Needed: 800 a year of the lower end cap for an air cylinder in a gripper used in coolant and dust. Datum: centre of the face that bears on the body, Y rearward, Z up into the cylinder, mm.
- Body: a recess 54.8 long, 49.5 deep front to back and 4 high; nothing may stand out of it. M4 threads on 34x38.
- Cylinder: 40 bore at Y 1.5, 8 bar.
- Piston: its skirt, 39.6 outside and 32.8 inside, must stop at Z 13.85.
- Spring: 31.5 outside, swelling by 0.4, seated at Z -2.2, pushing with up to 280 N.
- Air enters the bore wall at Z 9, on the side toward (23, 14.5).
- Plate inlets at X ±23, Y 14.5 need closing with M3 screws when unused. Round each, a 4x1.5 O-ring in the body, in a seat 7.2 wide and 1.2 deep, seals against this cap's bearing face.
- Leads from two switch slots, at X ±5 in the front face, pass down.

Air and spring push this cap out with 0.8 x 1,257 + 280 = 1.3 kN, about 320 N on each of four M4 screws. Aluminium 6061-T6 carries that, and the part is milled in two set-ups and anodised.

The plate is 3.8 thick in the 4 mm recess, so it stays 0.2 inside the mounting face. A 39.9 spigot centres it in the bore and carries an O-ring groove.

Above the spigot a 38 mm rim rises to Z 13.85 and stops the piston's skirt. Two gaps in the rim, 7 wide and 7 deep, lie in line with the air entry, so the rim does not block it when the piston is down. The spring sits inside in a 32.8 pocket, which leaves room for its coils to swell. Its floor is 1.6 thick.

The front edge has a 20.5 x 5 notch for the switch leads, and the inlets have M3 threads.

The model, in CadQuery:

```python
"""Base cover. Origin: the middle of the face that bears on the housing.

ROOF_Z and SPRING_Z are heights above the housing's mounting face, which lies RECESS_H below the origin.
"""

import math
import cadquery as cq

M3 = (3, 0.5)
M4 = (4, 0.7)
EDGE, FINE_EDGE, THREAD_MOUTH = 0.3, 0.2, 0.1  # broken edges and hole mouths
SINK = 2.24  # ISO 10642 head, per mm of thread
DEPTH = 49.5
FRONT_Y = -DEPTH / 2
STROKE = 10  # each jaw
WEDGE_ANGLE = 40  # from the piston's axis: a wedge on the piston's rod moves the jaws by two sloping hooks
SLOPE = math.tan(math.radians(WEDGE_ANGLE))
HOOK_T = 5
HOOK_RUN = HOOK_T / math.cos(math.radians(WEDGE_ANGLE))  # a hook's thickness along X
HOOK_PLAY = 0.15
JAW_RUN = STROKE + HOOK_PLAY * HOOK_RUN / HOOK_T  # the stroke and the hooks' backlash
LIFT = JAW_RUN / SLOPE  # the piston's stroke
BORE_D = 40
BORE_Y = 1.5
ROOF_Z = 44.5
PISTON_H = 14.5
SPRING_POCKET_D, SPRING_Z = 32.8, 1.8
BASE_L = 54.3
BASE_T = 3.8
RECESS_H = 4
NOTCH_W, NOTCH_DEEP, NOTCH_R = 20.5, 5, 3.5
SPIGOT_D = 39.9
SPIGOT_H = 5.8
BASE_SEAL_AT = 3
BASE_GROOVE_W = 2.7
BASE_GROOVE_D = 36.8
RIM_D, RIM_GAP_W, RIM_GAP_H = 38, 7, 7  # the stop for the shut position, with two air gaps in line with the feed
RIM_H = ROOF_Z - PISTON_H - LIFT - RECESS_H
BASE_SCREW_X = 34
BASE_SCREW_Y = 38
BASE_CLEAR_D = 4.5
RISER_X = 23
RISER_Y = 14.5
FEED_WAY = (RISER_X, RISER_Y - BORE_Y, 0)

# The base cover's plate, notched for the sensor leads.
notch = (
    cq.Workplane("XY", origin=(0, FRONT_Y, 0))
    .rect(NOTCH_W, 2 * NOTCH_DEEP)
    .extrude(-BASE_T)
    .edges("|Z")
    .fillet(NOTCH_R)
)
plate = (
    cq.Workplane("XY")
    .rect(BASE_L, DEPTH)
    .extrude(-BASE_T)
    .edges("|Z")
    .fillet(EDGE)
    .cut(notch)
    .edges(">Z")
    .chamfer(FINE_EDGE)
)

bore = cq.Workplane("XY", origin=(0, BORE_Y, 0))
spigot = bore.circle(SPIGOT_D / 2).extrude(SPIGOT_H).edges(">Z").chamfer(EDGE)
rim = bore.circle(RIM_D / 2).extrude(RIM_H)
groove = (
    bore.workplane(offset=BASE_SEAL_AT - BASE_GROOVE_W / 2)
    .circle(BORE_D / 2)
    .circle(BASE_GROOVE_D / 2)
    .extrude(BASE_GROOVE_W)
)
pocket = (
    bore.workplane(offset=SPRING_Z - RECESS_H)
    .circle(SPRING_POCKET_D / 2)
    .extrude(RIM_H + RECESS_H - SPRING_Z)
)
air_gaps = (
    cq.Workplane(cq.Plane(origin=(0, BORE_Y, RIM_H), xDir=FEED_WAY, normal=(0, 0, 1)))
    .rect(BORE_D, RIM_GAP_W)
    .extrude(-RIM_GAP_H)
)

cover = (
    plate.union(spigot)
    .union(rim)
    .cut(groove)
    .cut(pocket)
    .faces(">Z")
    .edges(cq.selectors.RadiusNthSelector(0))
    .chamfer(EDGE)
    .cut(air_gaps)
)

# Seen from below, Y is reversed.
underside = cq.Plane(origin=(0, 0, -BASE_T), xDir=(1, 0, 0), normal=(0, 0, -1))
cover = (
    cover.copyWorkplane(cq.Workplane(underside))
    .rarray(BASE_SCREW_X, BASE_SCREW_Y, 2, 2)
    .cskHole(BASE_CLEAR_D, SINK * M4[0], 90)
    .copyWorkplane(cq.Workplane(underside))
    .pushPoints([(-RISER_X, -RISER_Y), (RISER_X, -RISER_Y)])
    .cskHole(M3[0], M3[0] + 2 * THREAD_MOUTH, 90)
)

result = cover
```
